To park a hand-pushed machine, a shoe on a turning cross shaft is pressed into each front tyre. The tyre is solid rubber, 250 mm across and 50 mm wide, and its axis lies 165.3 mm from the shaft's axis. The shaft is 25 mm thick and drives the shoe through an 8 x 40 mm spring pin. In its hardest position, 4° short of pointing at the wheel's centre, the shoe should press between 5 and 6 mm into the rubber; turned back 28° from there it must be clear. Each shoe takes up to 32 N m from the shaft. The machine lives on wet, gritty floors, and 80 shoes are needed a year.

From the shaft's axis to the tyre it is 40.3 mm, so the shoe reaches 46 mm: a tip of 4 mm radius centred at 42 mm. Four degrees short of the centre line it presses in 5.6 mm, and turned back 28° it clears the tyre by 2.6 mm. The tip's 4 mm round dents the rubber without cutting it. Its edges at the plate's two faces lie within the tyre's width and go 5.6 mm deep with the rest, and up to 3.7 mm of each flank's edges follows them in. Left sharp, they could cut the rubber, so the whole outline is rounded to 2 mm on both faces. That leaves 21 mm of the tip's width at full depth.

I cut the shoe from 25 mm S355 plate by laser, then drill it, run a 2 mm rounding cutter along the outline on both faces and zinc plate it. The thickness puts a broad edge on the tyre, yet stays within its 50 mm width. The hub is 40 mm across, which matches the pin's length and leaves 7.4 mm of wall round the 25.1 mm bore. Straight flanks run from hub to tip, so the section is deepest where the bending is greatest.

The part in FreeCAD (millimetres):

```python
"""Brake shoe."""

import FreeCAD as App
import Part
from FreeCAD import Vector

AXLE_D = 25
CROSS_PIN_D = 8  # nominal diameter: that of the drilled hole
SHOE_T = 25
SHOE_REACH = 42
SHOE_TIP = 4
SHOE_HUB = 20  # radius
SHOE_EDGE = 2  # rounds the outline at both faces, so that it doesn't cut the tyre
Y, Z = Vector(0, 1, 0), Vector(0, 0, 1)


def holes(shape, diameter, *spots, way=Z):
    """Through holes; a tapped one is drawn at its thread's major diameter."""
    reach = shape.BoundBox.DiagonalLength
    for spot in spots:
        shape = shape.cut(Part.makeCylinder(diameter / 2, 2 * reach, spot - way * reach, way))
    return shape


# The flanks touch hub and tip without a corner, so that the edges' rounding runs right round
u = (SHOE_HUB - SHOE_TIP) / SHOE_REACH
v = (1 - u**2) ** 0.5

hub_start = Vector(SHOE_HUB * u, SHOE_HUB * v, 0)
hub_end = Vector(SHOE_HUB * u, -SHOE_HUB * v, 0)
tip_start = Vector(SHOE_REACH + SHOE_TIP * u, -SHOE_TIP * v, 0)
tip_end = Vector(SHOE_REACH + SHOE_TIP * u, SHOE_TIP * v, 0)

hub = Part.Arc(hub_start, Vector(-SHOE_HUB, 0, 0), hub_end)
tip = Part.Arc(tip_start, Vector(SHOE_REACH + SHOE_TIP, 0, 0), tip_end)
outline = Part.Wire([
    hub.toShape(),
    Part.LineSegment(hub_end, tip_start).toShape(),
    tip.toShape(),
    Part.LineSegment(tip_end, hub_start).toShape(),
])

shoe = Part.Face(outline).extrude(Vector(0, 0, SHOE_T))
shoe = shoe.makeFillet(SHOE_EDGE, [e for e in shoe.Edges if isinstance(e.Curve, Part.Circle)])
shoe = holes(shoe, AXLE_D + 0.1, Vector(0, 0, 0))
shoe = holes(shoe, CROSS_PIN_D, Vector(0, 0, SHOE_T / 2), way=Y)

result = shoe
Part.show(result)
```
